This part holds a drive wheel's two ball bearings, 20 x 42 x 12 mm, in a 20 mm thick suspension plate, in line with the gearbox on the plate's inner side. Measured outward from the plate's outer face, the bearings lie from -13 to -1 mm and from 9 to 21 mm, the gearbox's pilot ends at -17 mm in the plate's 50 mm bore, an axle collar of 25 mm diameter reaches in to the inner bearing, and the turning wheel disc begins at 28 mm; four M5 screws on a 70 mm circle pass through the plate into the gearbox. The wheel presses with up to 700 N at 32 mm, indoors, and 400 parts are needed a year.

The wheel's load lies outside both bearings, so the outer one carries 700 x 39/22 = 1,241 N. That is light work for aluminium; alignment matters more. The part is turned from 6061-T6 bar, and one straight 41.98 mm bore takes both bearings, so their seats are cut in one chucking.

A lip with a 37 mm hole stops the inner bearing and clears the axle's collar. A circlip groove at 21 mm holds the outer one. A 49.96 mm pilot fits the plate's bore, which also centres the gearbox, and ends 1 mm short of it. The wall there is 4 mm.

Outside the plate, a flange of 84 x 7 mm takes the four screws. Beyond it the body is 54 mm thick, which leaves 4.75 mm of wall behind the groove and room for the screw heads. It ends at 26 mm, 2 mm clear of the wheel.

The part in FreeCAD (millimetres):

```python
"""Bearing housing. z points outward, and the plate's outer face lies at z = 170."""

import math
import FreeCAD as App
import Part
from FreeCAD import Vector

UP = Vector(0, 0, 1)
CLEAR = {3: 3.4, 4: 4.5, 5: 5.5, 6: 6.6, 8: 9}  # ISO 273 clearance holes
ROCKER_Y, ROCKER_T = 160, 20
ROCKER_OUT = ROCKER_Y + ROCKER_T / 2
FLANGE_PILOT = 50
FLANGE_PCD = 70
BEARING_W = 12
BEARING_GAP = 10
BEARING_Y = 157
SEAT_BORE = 41.98
HUB_Y = BEARING_Y + 2 * BEARING_W + BEARING_GAP
HOUSING_Y0, HOUSING_Y1, HOUSING_FLANGE, HOUSING_FLANGE_T, HOUSING_D = 154, 196, 84, 7, 54
RING_GROOVE = 44.5
RING_SLOT = 1.85


def polar(r, degrees):
    return r * math.cos(math.radians(degrees)), r * math.sin(math.radians(degrees))


def rods(d, starts, way, length):
    return [Part.makeCylinder(d / 2, length, Vector(*p), way) for p in starts]


def turned(*profile):
    """Revolves a profile of (radius, z) about z."""
    points = [Vector(r, 0, z) for r, z in profile]
    face = Part.Face(Part.makePolygon(points + points[:1]))
    return face.revolve(Vector(0, 0, 0), UP, 360)


FLANGE_BOLTS = [polar(FLANGE_PCD / 2, a) for a in (45, 135, 225, 315)]


def housing_outside():
    pilot, flange = (FLANGE_PILOT - 0.04) / 2, ROCKER_OUT + HOUSING_FLANGE_T
    return [(HOUSING_D / 2 - 0.5, HOUSING_Y1), (HOUSING_D / 2, HOUSING_Y1 - 0.5), (HOUSING_D / 2, flange), (HOUSING_FLANGE / 2, flange), (HOUSING_FLANGE / 2, ROCKER_OUT), (pilot, ROCKER_OUT), (pilot, HOUSING_Y0 + 0.8), (pilot - 0.8, HOUSING_Y0)]


def housing_inside():
    return [(SEAT_BORE / 2 + 0.8, HOUSING_Y1), (SEAT_BORE / 2, HOUSING_Y1 - 0.8), (SEAT_BORE / 2, BEARING_Y), (18.5, BEARING_Y), (18.5, HOUSING_Y0)]


housing = turned(*housing_outside(), *housing_inside()[::-1])
housing = housing.cut(rods(RING_GROOVE, [(0, 0, HUB_Y)], UP, RING_SLOT))
housing = housing.cut(rods(CLEAR[5], [(x, y, ROCKER_OUT) for x, y in FLANGE_BOLTS], UP, HOUSING_FLANGE_T))

result = housing
Part.show(result)
```
